A white lamp under a survey drone's tail shows the pilot which way it points. This lens covers the lamp and closes its hole in the belly.

Datum: the hole's centre on the belly's outer face.

- The belly is 1.4 mm thick there, with an 8.5 mm hole, in a sloping flat band 25 mm wide.
- The lamp is a 5 mm LED, 8.6 mm long, with a domed tip and a flange 5.8 mm across and 1 mm thick. It comes in from inside, and the lens must hold it.
- The light should be seen from behind and from the sides.
- Rain, dust and grass reach the outside; keep it smooth, and no more than 8 mm proud.
- 60 are needed each year.

To be seen from the sides, the lamp has to stand outside the belly, so the lens is a small hollow dome. It is printed in clear PETG: 60 a year don't pay for a mould, and PETG takes knocks well.

The body is 10 x 20 mm and 6 mm high, with its long side up the slope, inside the 25 mm band. Its outer edges are rounded by 3 mm, so grass slides off. It covers the hole with room for adhesive above and below.

An 8 mm stub, 3 mm long, centres it in the hole with 0.25 mm all round. A 5.2 mm bore with a domed end runs up through the stub and takes the LED, whose flange meets the stub's end. The LED's tip then stands 4.6 mm outside the belly, under 1.2 mm of PETG. The LED is loose in the bore, by 0.1 mm all round, and its flange stops it only on the way out; a bead of epoxy round the flange, on the stub's end, keeps it from dropping back into the belly. Print supports touch only the hidden back.

The model, in build123d:

```python
"""Tail lens."""

import math
from build123d import *

TAIL_LENS = (20, 9)
CUT = Mode.SUBTRACT


def outline(corners, inset=0):
    """A face through corners (x, y) or (x, y, radius), drawn smaller by inset all round."""
    points = [Vector(c[0], c[1]) for c in corners]
    hand = math.copysign(1, sum(a.cross(b).Z for a, b in zip(points, points[1:] + points[:1])))
    runs = []
    for k, corner in enumerate(corners):
        a, b = (points[k] - points[k - 1]).normalized(), (points[(k + 1) % len(points)] - points[k]).normalized()
        turn = math.atan2(a.cross(b).Z, a.dot(b))
        p = points[k] + Vector(-a.Y - b.Y, a.X + b.X) * (hand * inset / (1 + a.dot(b)))
        if len(corner) == 2:
            runs.append([p])
            continue
        r = max(corner[2] - inset * math.copysign(1, turn * hand), 1)
        leg = r * math.tan(abs(turn) / 2)
        runs.append([p - a * leg, p + (b - a).normalized() * (math.hypot(r, leg) - r), p + b * leg])
    edges = []
    for run, following in zip(runs, runs[1:] + runs[:1]):
        edges += [Edge.make_three_point_arc(*run)] if len(run) == 3 else []
        edges.append(Edge.make_line(run[-1], following[0]))
    return Face(Wire(edges))


def bosses(plane, spots, d, amount, both=False, mode=Mode.ADD):
    with BuildSketch(plane) as sketch:
        with Locations(*spots):
            Circle(d / 2)
    extrude(sketch.sketch, amount, both=both, mode=mode)


def pads(plane, spots, w, h, amount, r=0, both=False, mode=Mode.ADD):
    with BuildSketch(plane) as sketch:
        with Locations(*spots):
            RectangleRounded(w, h, r) if r else Rectangle(w, h)
    extrude(sketch.sketch, amount, both=both, mode=mode)


def turned(corners, plane=Plane.XY, mode=Mode.ADD, inset=0):
    """A profile of (radius, height) revolved about the plane's normal."""
    with BuildSketch(Plane(plane.origin, plane.x_dir, -plane.y_dir)) as sketch:
        add(outline(corners, inset))
    revolve(sketch.sketch, Axis(plane.origin, plane.z_dir), mode=mode)


w, h = TAIL_LENS
with BuildPart() as lens:
    pads(Plane.XY, [(0, 0)], h + 1, w, 6, r=4.5)
    fillet(lens.edges().group_by(Axis.Z)[-1], 3)
    bosses(Plane.XY, [(0, 0)], h - 1, -3)
    turned([(0, -3), (2.6, -3), (2.6, 4.8, 2.4), (0, 4.8)], mode=CUT)  # takes a 5 mm lamp

result = lens.part
```
